Each lifting hook on a wafer rack is held down by two of these, 400 a year in all. Taking the top of the hook's foot as datum, the foot is 9.5 mm high and 10 mm thick with a 6.6 mm hole, and below it the plate has an M6 × 1 thread, 16 mm deep, which should be engaged by two diameters. A lift at three times the loaded weight pulls up to 42 N on one of them. The carrying bar passes 28 mm above the foot, and the hook's arm overhangs, so the bench uses an offset flat screwdriver. Everything is immersed in hot acids, alkalis and pure water at up to 130 °C, and metal is not allowed.

Without metal, and in these baths, the choice is PTFE, turned from rod, threaded and then slotted.

The shank is 22 mm long: 9.5 mm passes through the foot and 12.5 mm engages the plate, just over two diameters. It stops 3.5 mm short of the end of the thread, so it cannot bottom before it clamps. On an M6 stress area of 20 mm², 42 N gives 2.1 MPa, which PTFE bears at room temperature. It will creep after hot baths and need nipping up.

The head is 9.4 mm across, which stays within the foot's 10 mm thickness and still bears around the 6.6 mm hole. It stands 5 mm high, well under the bar. That height takes a driver slot 1.5 mm wide and 2 mm deep, with 3 mm left beneath it. The tip is chamfered 0.5 mm to start in the thread.

The part in CadQuery (millimetres):

```python
"""Hook screw."""

import cadquery as cq

EDGE = 0.5  # chamfer on the head's top rim and on the tip
THREAD = 6
HOOK_SCREW = (9.4, 5, 22, 2)
DRIVER_W = 1.5


def slotted_screw(head_d, head_h, length, slot_depth):
    """The head stands on z = 0, the shank points to -Z."""
    head = cq.Workplane("XY").circle(head_d / 2).extrude(head_h)
    shank = cq.Workplane("XY").circle(THREAD / 2).extrude(-length)
    slot = cq.Workplane("XY", origin=(0, 0, head_h)).box(
        head_d, DRIVER_W, 2 * slot_depth
    )
    return (
        head.edges(">Z")
        .chamfer(EDGE)
        .union(shank.edges("<Z").chamfer(EDGE))
        .cut(slot)
    )


result = slotted_screw(*HOOK_SCREW)
```
